This part joins the floor of a small tracked toy robot to its motor case and carries both drive axles. Sizes count from the middle of the part's cross bar, x across, y to the rear.

- Front: four pins along y at x = ±16 and ±32 join it to the floor, whose rear face is at y = -4.1 and whose sides are at x = ±43.9.
- Below: a tie beam, on upright pins at x = ±24 and ±48, y = 0. The inner two also hold the motor case.
- Motor case: 87.4 mm wide, from y = 8.5 rearward. It is lowered in from above and rests on this part at x = ±44 to ±52.
- Drive axles: 4.75 mm, along x at y = 40, turning in 4.9 mm holes. Each loads its hole with up to 15 N.
- Side beams end at y = -20.3, x = ±48.
- Block system: 8 mm grid, blocks 7.8 mm high, pin holes 4.9 mm with counterbores 6.2 x 0.8 mm.
- 20,000 a year.

The case has to drop in from above between two supports, and the floor closes the front. That gives an H: a cross bar on the floor's rear face and two rails at x = ±48. The rails' inner faces are 88.2 mm apart, 0.4 mm clear of the case on each side. Forward they run beside the floor to y = -19.9, just short of the side beams.

Rails and bar are 7.8 mm square. Upright and lying holes alternate every 8 mm, so that no two cross. The rail's weakest place is its upright hole at y = 16, where 15 N x 24 mm over a section modulus of about 23 mm³ gives 16 MPa. ABS yields near 40 MPa.

It is injection moulded in ABS. The upright holes form in the mould's opening direction, and three side cores make the lying ones. The faces lean 0.55 degrees so that it releases.

The part in FreeCAD (millimetres):

```python
"""Rear frame. H-shaped frame that cradles the motor case."""

from math import cos, radians, sin, tan

import FreeCAD as App
import Part
from FreeCAD import Vector

U = 8
BEAM_T = 7.8
HOLE_D, CBORE_D, CBORE_H = 4.9, 6.2, 0.8
DRAFT = 0.55  # the blocks' faces lean by 0.04 mm
LEAN = tan(radians(DRAFT))
REAR_Y = 100
MAST_Y = 52
RAIL_X = 48
BAR_Y = 60
RAIL_START = 40


def turned(points):
    """A solid of revolution about Z from (radius, z) corners."""
    corners = [Vector(r, 0, z) for r, z in points]
    face = Part.Face(Part.makePolygon(corners + corners[:1]))
    return face.revolve(Vector(0, 0, 0), Vector(0, 0, 1), 360)


def pin_hole():
    """The system's pin hole along Z, counterbored at both ends and narrowest in its middle."""
    step = BEAM_T / 2 - CBORE_H
    half = [(HOLE_D / 2 + step * LEAN, step), (CBORE_D / 2, step), (CBORE_D / 2 + 2 * LEAN, U / 2), (0, U / 2)]
    return turned([(r, -z) for r, z in reversed(half)] + [(HOLE_D / 2, 0)] + half)


def lying_hole():
    """A pin hole along Y through a frame's side, whose outer face is +Y."""
    step = BEAM_T / 2 - CBORE_H
    length = BEAM_T - CBORE_H
    r = CBORE_D / 2
    hole = Part.makeCylinder(HOLE_D / 2, length, Vector(0, -length / 2, 0), Vector(0, 1, 0))
    outer = Part.makeCylinder(r, 1, Vector(0, step, 0), Vector(0, 1, 0))

    # inner counterbore open downward
    arc = Part.Arc(Vector(r, 0, step), Vector(0, r, step), Vector(-r, 0, step)).toShape()
    sides = Part.makePolygon([
        Vector(-r, 0, step),
        Vector(-r - 0.1, -U / 2, step),
        Vector(r + 0.1, -U / 2, step),
        Vector(r, 0, step),
    ])
    inner = Part.Face(Part.Wire([arc] + sides.Edges)).extrude(Vector(0, 0, 1))
    inner.rotate(Vector(0, 0, 0), Vector(1, 0, 0), 90 + 0.6)
    return hole.multiFuse([outer, inner]).removeSplitter()


def outline(x, y, width, length, z, radius=1):
    """A block's rounded outline at height z, drawn in by the draft."""
    r = radius - abs(z) * LEAN
    arcs = []
    for i, (sx, sy) in enumerate([(1, 1), (-1, 1), (-1, -1), (1, -1)]):
        centre = Vector(x + sx * (width / 2 - radius), y + sy * (length / 2 - radius), z)
        angles = [radians(90 * i + a) for a in (0, 45, 90)]
        arcs.append([centre + Vector(r * cos(a), r * sin(a), 0) for a in angles])
    edges = []
    for i, points in enumerate(arcs):
        edges.append(Part.Arc(*points).toShape())
        edges.append(Part.LineSegment(points[2], arcs[(i + 1) % 4][0]).toShape())
    return Part.Wire(edges)


def block(x, y, width, length):
    """The two halves of a block, widest at z = 0."""
    middle = outline(x, y, width, length, 0)
    return [Part.makeLoft([middle, outline(x, y, width, length, z)], True, True) for z in (BEAM_T / 2, -BEAM_T / 2)]


RAIL_HOLES = range(MAST_Y - BAR_Y, REAR_Y - BAR_Y + 1, 2 * U)
BAR_HOLES = (-4 * U, -2 * U, 0, 2 * U, 4 * U)
Z_AXIS = Vector(0, 0, 1)
RAIL_PLACES = [
    App.Placement(Vector(s * RAIL_X, y, 0), App.Rotation(Z_AXIS, -90 * s)) for s in (1, -1) for y in RAIL_HOLES
]
BAR_PLACES = [App.Placement(Vector(x, 0, 0), App.Rotation(Z_AXIS, 180)) for x in BAR_HOLES]

start, end = RAIL_START - BAR_Y + 0.1, REAR_Y - BAR_Y + U / 2 + 0.5
blocks = block(0, 0, 2 * RAIL_X, BEAM_T)
for s in (1, -1):
    blocks += block(s * RAIL_X, (start + end) / 2, BEAM_T, end - start)
frame = blocks[0].multiFuse(blocks[1:]).removeSplitter()

pin = pin_hole()
holes = [pin.translated(Vector(s * RAIL_X, y - U, 0)) for y in RAIL_HOLES for s in (1, -1)]
holes += [pin.translated(Vector(x, 0, 0)) for x in range(-5 * U, 5 * U + 1, 2 * U)]
lying = lying_hole()
holes += [lying.transformed(place.toMatrix()) for place in RAIL_PLACES + BAR_PLACES]

result = frame.cut(holes)
Part.show(result)
```
